- Stiffens a rubber seal ring in a clutch release bearing and sets how deep the seal goes in.
- Datum: the shoulder of the bearing's outer ring, bore 52.2 mm, on which the insert lands.
- On its way in, the insert passes a 54.2 mm mouth in the same ring.
- The inner ring, 45.8 mm outside, turns within it at up to 8,000 rpm and must never be touched.
- Rubber covers the outward face and the rim, and must bond there. The whole seal rim is 1.2 mm thick. The rubber lip has a 46.2 mm bore.
- The moulding tool needs a bare edge to centre the insert.
- 600,000 a year, two per bearing.

A flat washer does the whole job, and a compound die cuts bore and rim in one stroke, so they are concentric. Mild steel DC01 is stiff enough, since the insert only backs up rubber; phosphating and a bonding agent give the rubber its bond.

The outside is 53.2 mm, halfway between shoulder and mouth: it lands on 0.5 mm of the shoulder all round and clears the mouth by 0.5 mm.

The bore is 47 mm. That leaves 0.6 mm to the turning ring and keeps the steel 0.4 mm behind the rubber lip's edge. The bore stays bare, so a step in the mould can centre the washer by it.

At 0.4 mm thick, it leaves 0.8 mm of the rim's 1.2 mm for rubber.

The model, in CadQuery:

```python
"""Seal insert."""

import cadquery as cq

INSERT_D, INSERT_BORE, INSERT_T = 53.2, 47, 0.4  # it lands on the outer ring's shoulder

insert = (
    cq.Workplane("XY")
    .circle(INSERT_D / 2)
    .circle(INSERT_BORE / 2)
    .extrude(INSERT_T)
)

result = insert
```
